A dark smile set into the white face of a toy robot for children from three.

Positions are from the centre of the head, y backward and z up:
- The face is a spherical wall, 35.5 mm in outer and 33.5 mm in inner radius.
- Its opening is a curved slot 3.3 mm high. The slot's centreline runs from x -12.5 to 12.5, at z -15.4 at the ends and -16.8 in the middle, and the slot is cut straight along y.
- Two posts on the inside of the face, at x ±18, z -15.6, point backward. They are 2.2 mm across at the tip and about 2.3 at the root. Their ends are formed into heads 4.2 mm across at y -19 once the part is on.
- It goes in from inside, must not come out through the opening, and should sit slightly below the face so that it does not catch.
- 100,000 a year.

A separate dark piece gives a sharp colour edge without paint. It is moulded in ABS, like a small plug with a collar.

The smile itself is 3 mm high, 0.15 mm clear all round, and ends on a sphere of 35.2 mm radius, 0.3 mm below the face. Behind the wall a flange stands out 1.6 mm all round and is 1.4 mm thick. It is larger than the opening, so the piece cannot be pulled through. Its outer face has 33.4 mm radius, 0.1 mm inside the wall.

The posts stand outside the smile's ends. A 5.2 mm eye goes over each, with a 2.45 mm hole that clears the post's root, and a 2.4 mm web ties it to the flange. Both eyes end at y -19, where the 4.2 mm heads cover their holes. All features run along y, so the mould opens straight.

CAD program (CadQuery, mm):

```python
"""Mouth."""

import math
import cadquery as cq

SIDES = (1, -1)  # left, right
WALL = 2.0
DRAFT = 0.7
PEG_HOLE = 2.45
HEAD_R = 35.5
MOUTH_W, MOUTH_Z, MOUTH_H = 25, (-15.4, -16.8), 3
FLANGE_OUT, FLANGE_IN = HEAD_R - WALL - 0.1, HEAD_R - WALL - 1.5  # outer and inner radius of the flange
MOUTH_PEG = (18, -19, -15.6)


def ball(r):
    """A sphere about the origin that is unbroken on the side toward -Y."""
    return cq.Workplane(cq.Plane((0, 0, 0), (0, 1, 0), (0, 0, 1))).sphere(r)


def mouth_outline(grow=0):
    """The smile, a slot along an arc, carried along -Y."""
    h = MOUTH_H / 2 + grow
    rise = MOUTH_Z[0] - MOUTH_Z[1]
    r = ((MOUTH_W / 2) ** 2 + rise**2) / (2 * rise)
    mid = MOUTH_Z[1] + r
    a = math.asin(MOUTH_W / 2 / r)
    c, s = math.cos(a), math.sin(a)
    low_x, low_z = (r + h) * s, mid - (r + h) * c
    top_x, top_z = (r - h) * s, mid - (r - h) * c
    tip_x, tip_z = MOUTH_W / 2 + h * c, MOUTH_Z[0] + h * s
    return (
        cq.Workplane("XZ", origin=(0, -10, 0))
        .moveTo(-low_x, low_z)
        .threePointArc((0, MOUTH_Z[1] - h), (low_x, low_z))
        .threePointArc((tip_x, tip_z), (top_x, top_z))
        .threePointArc((0, MOUTH_Z[1] + h), (-top_x, top_z))
        .threePointArc((-tip_x, tip_z), (-low_x, low_z))
        .close()
        .extrude(35)
    )


def peg_eye(side, peg, reach):
    """An eye for one of the head's pegs, on a web that reaches inward to the flange."""
    x, y, z = peg
    draft = math.tan(math.radians(DRAFT))
    post = cq.Workplane(
        obj=cq.Solid.makeCone(2.6, 2.6 + 12 * draft, 12, cq.Vector(side * x, y, z), cq.Vector(0, -1, 0))
    )
    w, h, length = reach, 2.4, 14
    grow = length * draft
    web = cq.Workplane(
        cq.Plane((side * (x - reach / 2), y - 0.5, z), (1, 0, 0), (0, 0, -1))
    ).wedge(w, length, h, -grow, -grow, w + grow, h + grow, centered=(True, False, True))
    return post.intersect(ball(FLANGE_OUT)).union(web.intersect(ball(FLANGE_OUT)))


mouth = mouth_outline().intersect(ball(HEAD_R - 0.3))
# Flange and the eyes for two pegs
mouth = mouth.union(mouth_outline(1.6).intersect(ball(FLANGE_OUT)))
mouth = mouth.cut(ball(FLANGE_IN))
for side in SIDES:
    mouth = mouth.union(peg_eye(side, MOUTH_PEG, 4.8))
peg_holes = (
    cq.Workplane("XZ", origin=(0, MOUTH_PEG[1] + 1, 0))
    .pushPoints([(side * MOUTH_PEG[0], MOUTH_PEG[2]) for side in SIDES])
    .circle(PEG_HOLE / 2)
    .extrude(15)
)
mouth = mouth.cut(peg_holes)

result = mouth
```
